The radio handset of our caravan mover needs its lower shell. The upper one is settled, and the two meet at a flat split, which is the datum; depths run down from it.

- Outline at the split: 136 long, 58 wide. The long sides measure 122 from corner to corner, the ends bow out, and the corners are then rounded by 4.
- The upper shell has a lip 1.5 deep, set 1.2 in from the outline and about 1 thick.
- Its four screw posts, 5.6 across, end at the split at x = ±50, y = ±18, for 2.9 × 9.5 tapping screws with heads of 5.5.
- A holder with two AA cells, 58 by 32, hangs in the middle to a depth of 10.6. Its cells, 14.3 across, stand out of it by another 0.05.

It is held in one hand, gets rained on, and will be dropped. The owner opens it to change cells. Quantity is 1,000 a year.

ABS is tough when dropped and moulds cleanly. With a shape like this, moulding is worth its tool even at 1,000 a year.

The shell is 13 deep with a 2.2 wall, so 10.8 remain inside. A flat floor would clear the cell holder by 0.2, which is too little: its cells would clear the floor by 0.15, the thickest AA cells, of 14.5, by only 0.05, and the tolerances of board, holder and mouldings can use that up, so that the floor presses on the cells and a drop strikes them. The floor is therefore sunk by 0.4 under the holder, over 62 by 36, which leaves it 1.8 thick there and 0.45 clear of the thickest cells. The foot of this step is rounded by 0.3. The sides have 2 degrees of draft, and the outer bottom edge is rounded by 1.8 for the hand.

Round the rim a step 1 in from the outline and 1.7 deep takes the upper shell's lip with 0.2 of play. The lip locates both halves and makes a longer way in for rain. There is no seal, so heavy rain is to be tested.

Four pillars, about 9 across, rise to the split under the upper posts. Each is a well from below with a 2.5 seat at its top and a hole of 3.2. The screw's head sinks in, and 7 mm of its thread reach the post. The pillars meet the floor with a radius of 0.6, since a drop can start a crack in a sharp corner there.

The model, in CadQuery:

```python
"""Handset bottom, built upside down: z = 0 is the split, and z is the depth below it."""

import cadquery as cq

HANDSET_L, HANDSET_SIDE, HANDSET_W, HANDSET_H, HANDSET_WALL, HANDSET_DRAFT = 136, 122, 58, 26, 2.2, 2
HANDSET_SPLIT = HANDSET_H / 2
HANDSET_SCREWS = [(x, y) for x in (-50, 50) for y in (-18, 18)]

HANDSET_SEAT = 2.5
HANDSET_LIP = 1.5
HANDSET_LIP_INSET = 1
HANDSET_BOSS_FILLET = 0.6  # where the pillars meet the floor
HANDSET_SUNK_L, HANDSET_SUNK_W, HANDSET_SUNK = 62, 36, 0.4  # the floor under the cell holder
HANDSET_SUNK_CORNER, HANDSET_SUNK_FILLET = 2, 0.3


def handset_outline(inset=0.0, z=0.0):
    end, side = HANDSET_L / 2, (HANDSET_SIDE / 2, HANDSET_W / 2)
    outline = (
        cq.Workplane("XY", origin=(0, 0, z))
        .moveTo(side[0], -side[1])
        .threePointArc((end, 0), (side[0], side[1]))
        .lineTo(-side[0], side[1])
        .threePointArc((-end, 0), (-side[0], -side[1]))
        .close()
        .val()
    )
    outline = outline.fillet2D(4, outline.Vertices())
    wires = outline.offset2D(-inset) if inset else [outline]
    return cq.Workplane("XY", origin=(0, 0, z)).newObject(wires).toPending()


def handset_form(inset):
    """A shell's skin as a solid; with an inset, the room inside it."""
    sunk = 1 if inset else 0
    height = HANDSET_SPLIT - inset
    return (
        handset_outline(inset, -sunk)
        .extrude(height + sunk, taper=HANDSET_DRAFT)
        .faces(">Z")
        .edges()
        .fillet(0.6 if inset else 1.8)
    )


shell = handset_form(0).cut(handset_form(HANDSET_WALL))
shell = shell.cut(handset_outline(HANDSET_LIP_INSET).extrude(HANDSET_LIP + 0.2))

screws = cq.Workplane("XY").pushPoints(HANDSET_SCREWS)
pillars = screws.eachpoint(lambda loc: cq.Solid.makeCone(4.3, 4.5, HANDSET_SPLIT - 1).moved(loc))
holes = cq.Workplane("XY").pushPoints(HANDSET_SCREWS).circle(1.6).extrude(HANDSET_SEAT)
wells = screws.eachpoint(
    lambda loc: cq.Solid.makeCone(2.95, 3.15, HANDSET_SPLIT, pnt=cq.Vector(0, 0, HANDSET_SEAT)).moved(loc)
)
shell = shell.union(pillars).cut(holes).cut(wells)

depth = HANDSET_SPLIT - HANDSET_WALL
floor = shell.faces(cq.selectors.NearestToPointSelector((0, 0, depth))).val()
shell = shell.newObject([e for foot in floor.innerWires() for e in foot.Edges()]).fillet(HANDSET_BOSS_FILLET)

# keeps the floor off the thickest cells
sunk_floor = (
    cq.Workplane("XY")
    .box(HANDSET_SUNK_L, HANDSET_SUNK_W, depth + HANDSET_SUNK, centered=(True, True, False))
    .edges("|Z")
    .fillet(HANDSET_SUNK_CORNER)
)
shell = shell.cut(sunk_floor)
shell = (
    shell.faces(cq.selectors.NearestToPointSelector((0, 0, depth + HANDSET_SUNK)))
    .edges()
    .fillet(HANDSET_SUNK_FILLET)
)

result = shell
```
